Each end wheel of a tracked cargo chassis turns on a fixed axle, which is wanted here: four per machine, 1,200 a year. It spans two frame plates, 5 mm thick, with 17.2 mm holes and outer faces 124 mm apart. Between them it passes through a stack of bearing inner rings and spacers, the spacers with a 17 mm bore. The axle has to draw the plates together by 0.3 mm on each side until they grip this stack, and it must come out sideways to change a wheel. The bearings' middles are 37 mm from the centre and together bring up to 4.5 kN. Mud and water get to the ends.

Drawing the plates in calls for a thread at each end, and sideways removal for a plain bar with no head. I turn it from steel C45 and zinc plate it.

The middle is 16.85 mm in diameter: it slips through the 17 mm stack and leaves room for the plating. Each bearing's 2.27 kN acts 22.5 mm from the plate's middle, so the bar sees 51 N m, or 109 MPa.

The full diameter ends just inside the plates' outer faces. Nuts and washers therefore press on the plates and not on the axle's shoulders, while at least 3.5 mm of each plate still bears on the bar.

The ends are M14 and 25 mm long. That takes a 4 mm washer, a thin nut and a dome nut, which locks the thin one and keeps mud off the thread. Both ends are alike, so the axle goes in either way round. Overall it is 172.4 mm long.

The part in OpenSCAD (millimetres):

```openscad
// Wheel axle.

$fn = 96;

PITCH = 2;  // M14
AXLE_THREAD = 14;
AXLE_END = 25;
AXLE_D = 16.85;
AXLE_EDGE = 0.5;
STACK_PLAY = 0.3;  // between each spacer and its plate while the wheel goes in; the nuts spring the plates onto the spacers
AXLE_SHORT = STACK_PLAY + 0.5;  // the washers locate the axle, which bears on 3.5 or more of each 5 mm plate
FRAME_W = 124;

// The upper half of a turned section, and its mirror image.
function both_ends(points) =
    concat(points, [for (i = [len(points) - 1 : -1 : 0]) [points[i][0], -points[i][1]]]);

// Section of a threaded end from its shoulder; the thread runs out under the washer.
function threaded_end(d, start, length) =
    let (lead = 0.75 * PITCH)
    [
        [d / 2, start],
        [d / 2, start + length - lead],
        [d / 2 - lead, start + length],
        [0, start + length]
    ];

function axle_end(shoulder) =
    concat(
        [[AXLE_D / 2, shoulder - AXLE_EDGE], [AXLE_D / 2 - AXLE_EDGE, shoulder]],
        threaded_end(AXLE_THREAD, shoulder, AXLE_END)
    );

width = FRAME_W;

rotate_extrude()
    polygon(both_ends(axle_end(width / 2 - AXLE_SHORT)));
```
